When a wheeled robot backs up to a wall at a creep, this piece must touch before the painted shell does, and it also closes the gap under the shell's skirt. The skirt, 2.5 mm thick, ends 49 mm above the ground, and a person leaning on the deck may press it down with 300 N; the steel floor plate lies from 37 to 40 mm and ends 6.2 mm inside the shell's rear face, with 3.4 mm holes 15 mm inside that face, at the centre and 160 mm to either side. Corner pieces begin 185.2 mm from the centre, and through a hatch above, whose 244 mm wide opening cuts through the skirt, a battery slides out whose flange is 190 mm wide and hangs down to 52 mm, with screws at 58 mm height, 87 mm to either side, that need a driver from behind; 50 a year.

The piece is 370 mm long and fills the space between the corners. Its nose stands 10 mm behind the shell, from 36 to 48.5 mm above the ground, with slanting ends that lead it off a door frame.

The top of the nose is also a ledge, 0.5 mm under the skirt. Beside the hatch the skirt lands on it with its full 2.5 mm over 2 × 63 mm, so 300 N gives roughly 1 MPa.

A 3 mm foot lies on the floor plate, and three bosses take thread-forming screws from below, so no head shows. A thin wall rises to 62 mm behind the skirt and closes the gap. Between 110 mm either side of centre I leave this wall out, since the battery's flange and the driver have to pass there. The middle boss ends at 50.5 mm, under the flange.

I print it in PA12, a tough plastic that takes scuffs, and paint it black.

The part in CadQuery (millimetres):

```python
"""Rear bumper, drawn with its nose toward -Y. The origin lies on the ground at the centre, 362 mm inside the shell's rear face."""

import math
import cadquery as cq

WALL = 2.5
BASE_DRAFT = 1.5
BASE_L = 724
BASE_END = BASE_L / 2
RIM_Z = 36
SKIRT_Z = 49


def base_inset(z):
    return (z - SKIRT_Z) * math.tan(math.radians(BASE_DRAFT))


def rear(inset, z):
    """The point (y, z) on the drafted rear side, at an inset from the shell's face."""
    return (inset + base_inset(z) - BASE_END, z)


FLOOR_Z = 37
FLOOR_T = 3
FLOOR_TOP = FLOOR_Z + FLOOR_T
HATCH_W = 244
BUMPER_W = 370
BUMPER_INSET = 3.2
BUMPER_TOP = 62
RIM_FOOT = (21, 3)
BUMPER_PROUD = 10  # it meets a wall before the shell does
SCREW_D, SCREW_LENGTH = 2.9, 9.5
BUMPER_SCREWS = [(x, 15 - BASE_END) for x in (-160, 0, 160)]


def rim():
    """A stretch of the black rim: a wall behind the shell's skirt, on a foot that is screwed to the floor plate."""
    ledge = SKIRT_Z - 0.5  # the skirt lands on this ledge when the deck is leant on
    inner = BUMPER_INSET + WALL
    foot_top = FLOOR_TOP + RIM_FOOT[1]
    piece = (
        cq.Workplane("YZ")
        .polyline([
            rear(0.4, RIM_Z),
            rear(0.4, ledge),
            rear(BUMPER_INSET, ledge),
            rear(BUMPER_INSET, BUMPER_TOP),
            rear(inner, BUMPER_TOP),
            rear(inner, foot_top),
            rear(RIM_FOOT[0], foot_top),
            rear(RIM_FOOT[0], FLOOR_TOP),
            rear(inner, FLOOR_TOP),
            rear(inner, RIM_Z),
        ])
        .close()
        .extrude(BUMPER_W / 2, both=True)
    )
    seats = cq.Workplane("XY", origin=(0, 0, FLOOR_TOP)).pushPoints(BUMPER_SCREWS)
    bosses = seats.circle(9 / 2).extrude(SCREW_LENGTH + 4 - FLOOR_T)
    pilots = (
        cq.Workplane("XY", origin=(0, 0, FLOOR_TOP))
        .pushPoints(BUMPER_SCREWS)
        .circle(round(0.78 * SCREW_D, 1) / 2)
        .extrude(SCREW_LENGTH + 1.5 - FLOOR_T)
    )
    return piece.union(bosses).cut(pilots)


def make_bumper():
    nose = (
        cq.Workplane("XY", origin=(0, 0, RIM_Z))
        .polyline([
            (BUMPER_W / 2, 2 - BASE_END),
            (BUMPER_W / 2, -BASE_END),
            (BUMPER_W / 2 - 30, -BASE_END - BUMPER_PROUD),
            (-BUMPER_W / 2 + 30, -BASE_END - BUMPER_PROUD),
            (-BUMPER_W / 2, -BASE_END),
            (-BUMPER_W / 2, 2 - BASE_END),
        ])
        .close()
        .extrude(SKIRT_Z - 0.5 - RIM_Z)
        .edges("|Z")
        .edges("<Y")
        .fillet(40)
    )
    return rim().union(nose)


def make_rear_bumper():
    """Its wall is open behind the hatch, for the battery's flange and the driver of its screws."""
    opening = (
        cq.Workplane("XY", origin=(0, -400, SKIRT_Z - 0.5))
        .box(HATCH_W - 24, 409 - BASE_END, BUMPER_TOP - SKIRT_Z + 0.5, centered=(True, False, False))
    )
    return make_bumper().cut(opening)


result = make_rear_bumper()
```
